A steered wheel unit turns right beside the rear inner corner of a switch cabinet. Design the plate that closes that end of the cabinet, one per cart and 12 a year.

Datum: middle of the cabinet's back, x forward, z outward to the door.
- The wheels sweep a circle of 541 mm radius about x = -885, z = -300. Keep at least 20 mm clear.
- The back wall is at z = 0. The door frame starts at z = 300, and its rear edge is at x = -485.
- Inside, a mounting panel reaches to x = -390 between z = 3 and 13.
- Loops of door cables hang as far out as x = -435, from z = 190 on.
- The cabinet is 490 mm high. Its back, top and bottom will be cut to your shape and welded to it.

It must stay dust-tight and carries no load beyond its share of the door.

A square corner at x = -485, z = 0 would lie 500 mm from the wheel unit's axis, 41 mm inside the sweep. So the corner has to go, but the full width is needed further out for the cable loops.

The plate therefore starts at the back wall with its inner face at x = -400, which clears the panel by 10 mm. It runs straight out for 25 mm, slopes at 45° over 82 mm, and then runs straight to the door frame with its inner face at x = -482. The closest point to the wheels is the back corner, about 27 mm clear.

Two bends of 45° in one piece of 3 mm DC01 make this shape. There is no weld along the bends to leak, and the bends stiffen the sheet. It is the full 490 mm high, so it covers the cut edges of top and bottom and can be welded from outside.

The part in build123d (millimetres):

```python
"""Bevelled side."""

from math import radians, tan
from build123d import *

CABINET_W = 970
CABINET_H = 490
CABINET_D = 300
CABINET_T = 3
CABINET_R = 3
BEVEL, BEVEL_FOOT = 82, 25  # the rear inner corner is cut off, clear of the steered unit's wheels


def folded(line, thickness, radius, plane=Plane.XY):
    """The section of a bent sheet, from its middle line and its inside radius."""
    with BuildSketch(plane) as section:
        with BuildLine():
            FilletPolyline(*line, radius=radius + thickness / 2)
        trace(line_width=thickness)
    return section.sketch


BEVEL_X, BEVEL_SHIFT = CABINET_T - CABINET_W / 2, CABINET_T / 2 * tan(radians(45 / 2))
BEVEL_EDGE = [(BEVEL_X + BEVEL, 0), (BEVEL_X + BEVEL, BEVEL_FOOT), (BEVEL_X, BEVEL_FOOT + BEVEL), (BEVEL_X, CABINET_D)]
BEVEL_LINE = [(x - CABINET_T / 2, z - BEVEL_SHIFT * (0 < z < CABINET_D)) for x, z in BEVEL_EDGE]

with BuildPart() as side:
    extrude(folded(BEVEL_LINE, CABINET_T, CABINET_R, Plane.XZ), CABINET_H / 2, both=True)

result = side.part
```
